On top of a robot's elbow sits a junction box under a hood, and a hose retraction box hangs to the left. One bracket should carry all three.

The datum is the elbow's pad, 80 wide and 82 long along the arm, at its top surface, on the arm's middle plane and under the hood's centre. The pad has four M8 threads, 44 across by 50 along the arm, centred 14 to the rear.

The hood has feet 168 long along the arm, with four M6 screws 120 across by 150 along. The junction box has two M6 screws, 104 apart across. A hose clamp with an M6 post stands 108 to the right and 25 forward. The hose box faces outward on a slope 62° down from level; its four M8 threads, 80 along by 60 down the slope, centre 243 left, 71 below and 25 behind the datum.

Box and hose pull with up to 300 N, 275 out. Splash. 120 a year.

One strip of S235, laser cut and bent once, joins the level pad to the sloping box. At 120 a year it needs no tooling, and powder coat keeps the splash off.

The thickness follows from the overhang. From the pad's edge to the load is 235: 300 x 235 = 70,500 N mm, and the pad holds only 82 of the sheet's width, so 82 x 6² / 6 = 492 mm³ gives about 143 MPa, under the 235 at which S235 yields. A 4 mm sheet would see 322 and yield, and it would bend over three times as far, and the box would shake.

The width of 170 just carries the hood's 168 feet. The level part runs from 125 right to 200 left, so the hose clamp still finds a seat. Then the sheet turns down by 62° for 140, with an inside radius of 9, one and a half times its thickness.

Hood, junction box and clamp screw into threads in the sheet, so they fit from above without nuts. The pad and hose box get clearance holes.

The model, in FreeCAD:

```python
"""Hose bracket."""

import math
import FreeCAD as App
import Part
from FreeCAD import Vector

Y = Vector(0, 1, 0)
CLEARANCE = {3: 3.4, 4: 4.5, 5: 5.5, 6: 6.6, 8: 9.0, 10: 11.0, 12: 13.5, 16: 17.5, 20: 22.0}
STOCK = 3  # how far the cutter of a through hole overruns


def polar(radius, angle):
    return radius * math.cos(math.radians(angle)), radius * math.sin(math.radians(angle))


def grid(length, width):
    return [(u * length / 2, v * width / 2) for u, v in ((1, 1), (-1, 1), (-1, -1), (1, -1))]


WRIST_MOTOR_X = 270
CASE_FRONT_X = 352
CASE_PAD_X = (WRIST_MOTOR_X + CASE_FRONT_X) / 2
CASE_PAD_SPOTS = grid(44, 50)
BRACKET_T, BRACKET_X, BRACKET_W, BRACKET_TILT, BRACKET_KNEE_Y, BRACKET_LEG = 6, 325, 170, 62, 200, 140
BRACKET_BACK_X = -125
BEND_RADIUS = 9  # inside
SLOPE_OUT = Vector(math.sin(math.radians(BRACKET_TILT)), 0, math.cos(math.radians(BRACKET_TILT)))
SLOPE_DOWN = Vector(SLOPE_OUT.z, 0, -SLOPE_OUT.x)
FOOT = App.Placement(Vector(0, 0, BRACKET_T), App.Rotation())
SLOPE = App.Placement(Vector(BRACKET_KNEE_Y, 0, BRACKET_T / 2) + SLOPE_OUT * (BRACKET_T / 2), App.Rotation(-Y, SLOPE_DOWN, SLOPE_OUT, "ZXY"))  # x forward, y down the slope
BRACKET_FOOT_SPOTS = [(u, v + BRACKET_X - CASE_PAD_X) for u, v in CASE_PAD_SPOTS]
BRACKET_BOX_SPOTS = [(u - 25, v + 85) for u, v in grid(80, 60)]
HOOD_L = 120
HOOD_W = 160
BRACKET_HOOD_SPOTS = [(v, u) for u, v in grid(HOOD_L + 30, HOOD_W - 40)]
JUNCTION_SPOTS = [(0, -52), (0, 52)]
BRACKET_JUNCTION_SPOTS = [(v, u) for u, v in JUNCTION_SPOTS]
FEED_X = 25
BRACKET_CLAMP_SPOTS = [(-108, -FEED_X)]


def drill(at, spots, diameter):
    """Cutters for through holes, down from the face at the placement."""
    return [
        Part.makeCylinder(diameter / 2, BRACKET_T + 2 * STOCK, Vector(u, v, -BRACKET_T - STOCK)).transformed(at.toMatrix())
        for u, v in spots
    ]


def fold():
    """Bent sheet of one thickness."""
    half_turn = math.tan(math.radians(BRACKET_TILT / 2))
    centre = Vector(BRACKET_KNEE_Y - (BEND_RADIUS + BRACKET_T / 2) * half_turn, -BRACKET_W / 2, -BEND_RADIUS)

    def on_bend(radius, angle):
        across, up = polar(radius, 90 - angle)
        return centre + Vector(across, 0, up)

    run, drop = polar(BRACKET_LEG, BRACKET_TILT)
    tip = Vector(BRACKET_KNEE_Y + run, -BRACKET_W / 2, BRACKET_T / 2 - drop)
    tip_outer = tip + SLOPE_OUT * (BRACKET_T / 2)
    tip_inner = tip - SLOPE_OUT * (BRACKET_T / 2)
    back_top = Vector(BRACKET_BACK_X, -BRACKET_W / 2, BRACKET_T)
    back_bottom = Vector(BRACKET_BACK_X, -BRACKET_W / 2, 0)
    outer = [on_bend(BEND_RADIUS + BRACKET_T, a) for a in (0, BRACKET_TILT / 2, BRACKET_TILT)]
    inner = [on_bend(BEND_RADIUS, a) for a in (BRACKET_TILT, BRACKET_TILT / 2, 0)]
    profile = Part.Wire([
        Part.LineSegment(back_top, outer[0]).toShape(),
        Part.Arc(*outer).toShape(),
        Part.LineSegment(outer[2], tip_outer).toShape(),
        Part.LineSegment(tip_outer, tip_inner).toShape(),
        Part.LineSegment(tip_inner, inner[0]).toShape(),
        Part.Arc(*inner).toShape(),
        Part.LineSegment(inner[2], back_bottom).toShape(),
        Part.LineSegment(back_bottom, back_top).toShape(),
    ])
    return Part.Face(profile).extrude(Y * BRACKET_W)


# Threads stand at their major diameter.
holes = drill(FOOT, BRACKET_FOOT_SPOTS, CLEARANCE[8])
holes += drill(SLOPE, BRACKET_BOX_SPOTS, CLEARANCE[8])
holes += drill(FOOT, BRACKET_HOOD_SPOTS + BRACKET_JUNCTION_SPOTS + BRACKET_CLAMP_SPOTS, 6)

result = fold().cut(holes)
Part.show(result)
```
